- Encloses the cable connectors of an X-ray stand under a hospital ceiling, and carries the hose in which the cables leave.
- Above: a steel plate, 340 x 280 x 10; its centre is the datum. Four connectors hang 70 below it, with flanges of 88 diameter at x = −106 and −10, y = ±48. Lid posts, 9 across, stand at x = −144 and 28, y = ±86.
- A cable opening of 90 diameter lies at x = 105, y = 0.
- The plate's ceiling screws sit at x = ±140, y = ±120, with heads of 16; they must stay reachable from below.
- Below: a hose support at the opening, and a removable lid under the connectors.
- The hose pulls down with about 200 N. Leads need some 50 under the connectors to turn.
- Wiped with disinfectant; 200 a year.

What is needed is a plain wall round the connectors, stiff enough to hang a hose from. A length of rectangular steel tube gives that in one saw cut, with no folded corners and no seam to weld. It is S235, so it welds to the plates above and below.

The tube is 320 x 200 with a 4 wall, an uncommon size whose supply is to be checked. Inside, 312 x 192 clears the connector flanges by 4, and the lid posts and the edge of the cable opening by about 5 or more. Outside, its sides lie at y = ±100, so the ceiling screws' heads, which begin at 112, stay free for a key.

The length is 120: 70 for the connectors and 50 for the leads to turn. The 200 N of the hose is nothing for this section; the 4 wall is there for easy welding.

The model, in FreeCAD:

```python
"""Outlet box. Its origin is on the plate's underside, 5 below the plate's centre; the box hangs down from there."""

import FreeCAD as App
import Part
from FreeCAD import Vector

OUTLET_BOX = (320, 200, 4)
OUTLET_BOX_L = 120


def centred(length, width, height, radius):
    block = Part.makeBox(length, width, height, Vector(-length / 2, -width / 2, -height))
    upright = [e for e in block.Edges if e.BoundBox.ZLength > height / 2]
    return block.makeFillet(radius, upright)


def box_tube(width, height, wall, length):
    outer = centred(width, height, length, 2 * wall)
    inner = centred(width - 2 * wall, height - 2 * wall, length, wall)
    return outer.cut(inner)


box = box_tube(*OUTLET_BOX, OUTLET_BOX_L)

result = box
Part.show(result)
```
